Nine supports, evenly spaced, carry the ring on which the robot's slewing bearing sits. Design one of them; 540 are needed a year.

Radii are from the base's axis, heights from the top of the base plate. The ring's underside is at 225 mm and reaches from radius 202 to 320. Its bearing is screwed down on radius 238. Six 8 mm holes on radius 288 drain the ring; three of them are in line with supports. The drum's wall stands at radius 320, and a weld bead runs round its foot on the inside. The plate has a bore of radius 260, covered by a thin sheet that reaches to radius 264. A conduit lies in an arc with its outermost side at radius 247, 50 mm up. Three upright guides, 6 mm thick, hold it down; they reach to radius 258 and 88 mm up, and one is in line with a support.

With the arm stretched out, the worst-placed support takes 6.3 kN downward.

The load comes down near radius 238, but there is plate to stand on only outside radius 264. A rib that leans outward toward its foot joins the two. I laser-cut it from 10 mm S235 and weld it to plate, wall and ring.

The head is 85 mm long and reaches in to radius 235, just past the bearing's screw circle. The foot ends at radius 265, clear of the cover sheet. A straight edge from there to the head would be at about radius 258 at the conduit's height. The guide in line with a rib also reaches to radius 258 there, so the two would touch. The inner edge therefore stands upright for its first 90 mm, past the guide's top, and only then slopes in to the head. That leaves 7 mm to the guide and 18 mm to the conduit.

The outer lower corner is cut off by 20 × 20 mm, to pass over the drum's weld bead. That leaves 35 mm of foot. If it took all 6.3 kN alone, the stress would be 6,300 / (35 × 10) = 18 MPa. The load acts about 45 mm inside the foot's middle, and the 205 mm long weld to the wall takes that moment. All nine are alike.

Three of the ribs stand right under drain holes. With a plain head they would shut these, and only three of the six would stay open. So the head has a half-round notch of radius 10 mm at radius 288, which leaves 6 mm free on each side of the hole; what drains runs off down the rib's sides. The welds to the ring stop at the notch. The load comes down on the 43 mm of head inside it.

The part in OpenSCAD (millimetres):

```openscad
// Base rib. x = 0 is the drum's wall, at radius 320, and the base's axis lies toward -x; y is the height above the base plate.

$fn = 96;

stand_h = 280;
shim_t = 6;
plate_t = 20;
plate_z = stand_h + shim_t;
drum_z = plate_z + plate_t;
seat_t = 22;
seat_z = 553;
rib_t = 10;
rib_foot = 55;
rib_head = 85;
rib_notch = 20;
rib_upright = 90;  // the inner edge is upright up to here, to clear the conduit's guide
rib_drain_at = 32;  // from the wall to the ring's drain holes
rib_drain_r = 10;  // notch that keeps a drain hole open; no weld here

h = seat_z - seat_t - drum_z;

module rib() {
    linear_extrude(rib_t)
        difference() {
            polygon([
                [-rib_foot, 0],
                [-rib_notch, 0],
                [0, rib_notch],
                [0, h],
                [-rib_head, h],
                [-rib_foot, rib_upright]
            ]);
            translate([-rib_drain_at, h])
                circle(rib_drain_r);
        }
}

rib();
```
